Job: carry a robot's base on top of a welded pedestal column. All positions are from the robot's vertical axis, with 0° forward.

Below is the column's head, a hexagon 335 mm across flats with corners at 0°, 60° and so on. Above is the robot's base. Its feet reach 282 mm out at 0°, 120° and 240°, and a box reaches 335 mm back and 118 mm to each side.

Six M16 bolts hold the base on a 500 mm circle, 5° either side of 0°, 120° and 240°. They reach 24 mm below its underside. Sleeves of 22 mm round the bolts at 125° and 235° locate it and project 7 mm. Each bolt may pull 14 kN. The seat must be flat to 0.2 mm once everything is welded. Made to order, 1,500 a year at most.

The bolts lie outside the column, so the plate works as a bracket. A pair pulls 28 kN some 60 mm beyond a column corner. Over about 160 mm of width, 25 mm of S235 bends at 28,000 × 60 / (160 × 25² / 6) = 101 MPa. The same 25 mm gives the M16 threads 24 mm of grip, or about 15 mm under the two sleeves, where the drill's point takes some, so they are tapped straight through and no nuts are needed under the plate.

Welding will warp it. I plasma-cut it from 30 mm plate and mill the top to 25 mm only after the pedestal is welded and stress-relieved. The threads and the two reamed 22 mm seats, 7 mm deep, follow then, so they sit true to the milled face.

The outline is 680 by 640 mm. It runs 345 mm back to lie under the base's box, and leaves at least 45 mm round the feet. The front corners have a 175 mm radius.

The part in build123d (millimetres):

```python
"""Top plate."""

import math
from functools import cache
from typing import NamedTuple
from build123d import *

X, Y, Z = Vector(1, 0, 0), Vector(0, 1, 0), Vector(0, 0, 1)
CUT = Mode.SUBTRACT
PITCH = {3: 0.5, 4: 0.7, 5: 0.8, 6: 1, 8: 1.25, 10: 1.5, 12: 1.75, 16: 2, 20: 2.5}  # ISO 261
DRILL_POINT = 140


class Holes(NamedTuple):
    """Like holes: their mouths, the way out of the metal, diameter or thread, and depth."""
    at: list
    out: Vector
    d: float
    depth: float
    kind: str = "plain"
    through: bool = False
    fine: float = 0
    point: float = DRILL_POINT

    @property
    def pitch(self):
        return self.fine or PITCH[self.d]


def polar(radius, angle, centre=(0, 0)):
    return centre[0] + radius * math.cos(math.radians(angle)), centre[1] + radius * math.sin(math.radians(angle))


def on_z(z, spots):
    return [Vector(u, v, z) for u, v in spots]


TOP_T = 25
TOP_OUTLINE = [(-345, -320, 10), (335, -320, 175), (335, 320, 175), (-345, 320, 10)]
FEET = (0, 120, 240)
FOOT_BOLTS = [polar(250, a + b) for a in FEET for b in (-5, 5)]
SLEEVE_SPOTS, SLEEVE_D, SLEEVE_SEAT = FOOT_BOLTS[3:5], 22, 7  # guide sleeves round two of the bolts


def plane_at(axis, level):
    """The sketch plane across an axis: (y, z) across x, (x, z) across y, (x, y) across z."""
    return Plane.YZ.offset(level) if axis == X else Plane.XZ.offset(-level) if axis == Y else Plane.XY.offset(level)


def corners_of(outline):
    """For each corner (u, v, radius): where its arc begins, its middle and its end, or just the sharp corner."""
    out = []
    for before, here, after in zip(outline[-1:] + outline[:-1], outline, outline[1:] + outline[:1]):
        p, r = Vector(here[:2]), here[2] if len(here) > 2 else 0
        a, b = (Vector(before[:2]) - p).normalized(), (Vector(after[:2]) - p).normalized()
        half = math.radians(a.get_angle(b)) / 2
        out.append([p + a * (r / math.tan(half)), p + (a + b).normalized() * (r / math.sin(half) - r), p + b * (r / math.tan(half))] if r else [p])
    return out


def sketch_of(outline, plane=Plane.XY):
    corners = corners_of(outline)
    with BuildSketch(plane) as sketch:
        with BuildLine():
            for here, after in zip(corners, corners[1:] + corners[:1]):
                if len(here) == 3:
                    ThreePointArc(*here)
                if (here[-1] - after[0]).length > 1e-6:
                    Line(here[-1], after[0])
        make_face()
    return sketch.sketch


def prism(axis, start, end, outline, draft=0, mode=Mode.ADD):
    """Extrudes an outline along an axis; with draft it narrows toward its end."""
    face, way = sketch_of(outline, plane_at(axis, start)).face(), axis * math.copysign(1, end - start)
    extrude(face if face.normal_at().dot(way) > 0 else -face, abs(end - start), dir=way, taper=draft, mode=mode)


def drilled_size(holes):
    """Diameter and full depth of the drill."""
    if holes.kind == "tap":
        return round(holes.d - holes.pitch, 1), holes.depth + 3 * holes.pitch * (not holes.through)
    if holes.kind == "ream":
        return round(holes.d) - 0.15, holes.depth
    return holes.d, holes.depth


def drilled(*sets):
    tools = []
    for holes in sets:
        r, (core, deep) = holes.d / 2, drilled_size(holes)
        profile = [(0, 0), (r, 0), (r, -holes.depth)]
        if holes.through or holes.kind == "flat":
            profile += [(0, -holes.depth)]
        else:
            profile += [(core / 2, -holes.depth), (core / 2, -deep)] * (holes.kind == "tap")
            profile += [(0, -deep - core / 2 / math.tan(math.radians(holes.point / 2)))]
        tool = Solid.revolve(sketch_of(profile, Plane.XZ).face(), 360, Axis.Z)
        tools += [Plane(at, z_dir=holes.out).location * tool for at in holes.at]
    if tools:
        add(tools, mode=CUT)


TOP_TAPS = Holes(on_z(TOP_T, FOOT_BOLTS), Z, 16, TOP_T, "tap", True)
TOP_SLEEVE_SEATS = Holes(on_z(TOP_T, SLEEVE_SPOTS), Z, SLEEVE_D, SLEEVE_SEAT, "ream", point=118)


def plate(outline, thickness, *holes):
    """A flat piece with holes, given as (diameter, spots)."""
    prism(Z, 0, thickness, outline)
    for diameter, spots in holes:
        with Locations(*spots):
            Hole(diameter / 2)


@cache
def make_top_plate():
    with BuildPart() as part:
        plate(TOP_OUTLINE, TOP_T)
        drilled(TOP_TAPS, TOP_SLEEVE_SEATS)
    return part.part


result = make_top_plate()
```
